A manipulator's mast slides up and down inside a square column. This piece is the column's top 100 mm, where the upper guide pads sit.

Heights are from its lower end, sideways positions from the middle of each face.

- It continues a column 228.6 mm square outside, with a 9.525 mm wall and 19 mm corner radii.
- One pad, 130 wide and 80 high, lies on flat shims against each inner face, centred at height 60. Its two M8 threads are at ±45, and its screws come from outside.
- The mast presses on a pad with up to 15 kN, through two bands whose middles are 47.5 mm either side of the face's middle.
- One outer face takes a hose clamp with M6 screws at −77 and −13, height 30.
- Greased, indoors. Twelve a year.

The mouth has to carry on the column's section, so it is sawn from the same S355 square tube, 100 mm long. That leaves no step inside for the mast or the pads.

Such tube has a weld bead along its inside. Shims need a flat seat, and in a piece this short the bead can be dressed off by hand from both ends.

Each face has two 9 mm holes at ±45, height 60, so the pads can be loosened from outside to change their shims. Two M6 threads on one face hold the hose clamp.

The wall must stand 15 kN from a pad. Counting only these 100 mm, the moment at the corners is 7.5 kN × 62 × 157 / 219 mm = 333 Nm. On a 9.525 mm wall that makes about 220 MPa, below the 355 MPa yield, before any help from the column underneath.

The part in OpenSCAD (millimetres):

```openscad
// Column mouth.

$fn = 96;

CLEAR_8 = 9;  // clearance hole
COLUMN = 228.6;
TUBE_WALL = 9.525;
TUBE_R = 19.05;
COLUMN_TOP = 1705;
MOUTH_Z = 1605;  // the top of the column is a length of its own, as the mill takes 1300 at most
PAD = [130, 80, 13.7];
PAD_TAPS = 45;
HOSE_CLAMP_SCREWS = [[-32, 0], [32, 0]];
SIDE_RUN = -45;  // where the line runs across the face, and its clamp's height
SIDE_CLAMP = 1635;
PAD_TOP_Z = COLUMN_TOP - PAD[1] / 2;
eps = 0.01;

module rounded(width, height, radius) {
    offset(r = radius)
        square([width - 2 * radius, height - 2 * radius], center = true);
}

// A hole that goes down from the origin.
module drilled(diameter, depth) {
    translate([0, 0, -depth - eps])
        cylinder(d = diameter, h = depth + 2 * eps);
}

module box_tube(size, wall, radius, length) {
    linear_extrude(length)
        difference() {
            rounded(size, size, radius);
            rounded(size - 2 * wall, size - 2 * wall, radius - wall);
        }
}

// Places on the faces of an upright square tube: z points out, y up.
module tube_faces(size, z, across = 0, faces = [0, 90, 180, 270]) {
    for (turn = faces)
        rotate([0, 0, turn])
            translate([size / 2, across, z])
                rotate([90, 0, 90])
                    children();
}

module column_mouth() {
    difference() {
        box_tube(COLUMN, TUBE_WALL, TUBE_R, COLUMN_TOP - MOUTH_Z);

        for (across = [-PAD_TAPS, PAD_TAPS])
            tube_faces(COLUMN, PAD_TOP_Z - MOUTH_Z, across)
                drilled(CLEAR_8, TUBE_WALL);

        tube_faces(COLUMN, SIDE_CLAMP - MOUTH_Z, SIDE_RUN, [0])
            for (screw = HOSE_CLAMP_SCREWS)
                translate(screw)
                    drilled(6, TUBE_WALL);
    }
}

column_mouth();
```
